Second of four reductions in a steering servo; one compound gear on its own fixed pin.

- Pin 1.2 mm, in a boss 3.2 mm across. The boss's top is height 0 and takes the gear's weight.
- Both mates turn on one axis, 7.3 mm away. Driver: 9 teeth, module 0.3, 20°, shift 0.45, from −0.85 to 0.95. Driven wheel: 28 teeth, module 0.4, 25°, shift −0.12, from 1.0 to 3.2.
- Ratios 4.3:1 in and 3.5:1 out.
- Limits: a hood at −0.85 below, a roof boss at 3.45 above, side walls 12.8 mm apart.
- Tooth force on the driven wheel: 21 N at stall, a third of it in steady use.
- About 870 rpm, greased, in air that may be damp.
- Yearly need: 200,000.

The 21 N falls on a pinion of eight teeth, so strength leads. On a 2.2 mm face at module 0.4, with a form factor of about 0.43, the root sees 21 / (2.2 × 0.4 × 0.43) = 55 MPa. Unfilled nylon would yield near that when damp, so I mould the gear in PA6-GF30.

The wheel has 39 teeth and is 12.2 mm across, with about 0.3 mm to each side wall. It is 1.4 mm thick and hollowed by 0.65 mm underneath, so that it drops over the boss and sits low enough to stay 0.2 mm under the driven wheel. A 0.75 mm web is left above the hollow.

The bore is 1.25 mm and runs 3.3 mm, nearly the gear's full height, which keeps it from tilting between two unequal tooth forces. It is led in at the bottom, because the gear drops down its pin blind. The gates lie inside the hollow.

The model, in build123d:

```python
"""Second gear, pinion up.

z = 0 is the wheel's underside, 0.6 mm below the boss's top when PLAY is left over the boss.
WHEEL_H, GEAR_2_TOP and END_BOSS_H are heights from the bottom of the servo's case."""

import math
from build123d import *

INNER_R = 0.3
PLAY = 0.05
LEAD_IN = 0.15
MODULES, PRESSURE_ANGLES = (0.3, 0.3, 0.4, 0.5), (20, 20, 25, 25)
PINION_ADDENDUM, WHEEL_ADDENDUM, TIP_CLEARANCE = 0.85, 1, 0.25  # in modules
BACKLASH = (0.02, 0.02, 0.02, 0.025)
PINION_TEETH, PINION_SHIFTS = (7, 9, 8, 9), (0.5, 0.45, 0.38, 0.3)
WHEEL_TEETH, WHEEL_SHIFTS = (37, 39, 28, 23), (-0.55, -0.1, -0.12, -0.09)
WHEEL_FACES = (0.8, 1.4, 2.2, 3.85)
WHEEL_H = (17.15, 19.45, 21.05, 23.45)  # the wheels' undersides
GEAR_2_TOP = 23.4
CUP_BORE = 6
END_PIN_D = 1.2
BORE_PLAY = 0.05
END_BOSS_H = 20.05
LOW = (Align.CENTER, Align.CENTER, Align.MIN)


def gear_outline(stage, teeth, shift, addendum, dedendum, turn=0.0):
    """An involute spur gear with round roots; its first tooth stands turn degrees from +x."""
    module, angle = MODULES[stage], math.radians(PRESSURE_ANGLES[stage])
    pitch = module * teeth / 2
    base, root, tip = pitch * math.cos(angle), pitch - module * (dedendum - shift), pitch + module * (addendum + shift)
    foot = root + module / 4
    start = max(foot, base)

    def flank(r, side, middle):
        roll = math.acos(min(base / r, 1))
        half = (math.pi / 2 + 2 * shift * math.tan(angle) - BACKLASH[stage] / module) / teeth + math.tan(angle) - angle - math.tan(roll) + roll
        return Vector(r, 0).rotate(Axis.Z, middle + side * math.degrees(half))

    radii, step = [start + (tip - start) * (k / 4) ** 1.5 for k in range(5)], 360 / teeth
    with BuildSketch() as gear:
        with BuildLine():
            for middle in (turn + k * step for k in range(teeth)):
                for side in (-1, 1):
                    Spline([flank(r, side, middle) for r in radii])
                    if foot < start:
                        Line(flank(foot, side, middle), flank(start, side, middle))
                ThreePointArc(flank(tip, -1, middle), flank(tip, 0, middle), flank(tip, 1, middle))
                ThreePointArc(flank(foot, 1, middle), flank(root, 0, middle + step / 2), flank(foot, -1, middle + step))
        make_face()
    return gear.sketch


def pinion_outline(stage):
    return gear_outline(stage, PINION_TEETH[stage], PINION_SHIFTS[stage], PINION_ADDENDUM, WHEEL_ADDENDUM + TIP_CLEARANCE)


def wheel_outline(stage):
    """A wheel with a gap toward -x, and toward +x too if its teeth are even."""
    teeth = WHEEL_TEETH[stage]
    return gear_outline(stage, teeth, WHEEL_SHIFTS[stage], WHEEL_ADDENDUM, PINION_ADDENDUM + TIP_CLEARANCE, 180 + 180 / teeth)


def gear_bore(pin, low, high):
    """The running bore on a pin, led in at its lower end."""
    r = (pin + BORE_PLAY) / 2
    with BuildPart() as bore:
        with Locations((0, 0, low)):
            Cylinder(r, high - low, align=LOW)
            Cone(r + LEAD_IN, r, LEAD_IN, align=LOW)
    return bore.part


hollow, height = END_BOSS_H + PLAY - WHEEL_H[1], GEAR_2_TOP - WHEEL_H[1]
with BuildPart() as gear:
    extrude(wheel_outline(1), WHEEL_FACES[1])
    extrude(pinion_outline(2), height)
    Cylinder(CUP_BORE / 2, hollow, align=LOW, mode=Mode.SUBTRACT)
    fillet(gear.edges(Select.LAST).group_by(Axis.Z)[-1], INNER_R)
    add(gear_bore(END_PIN_D, hollow, height), mode=Mode.SUBTRACT)

result = gear.part
```
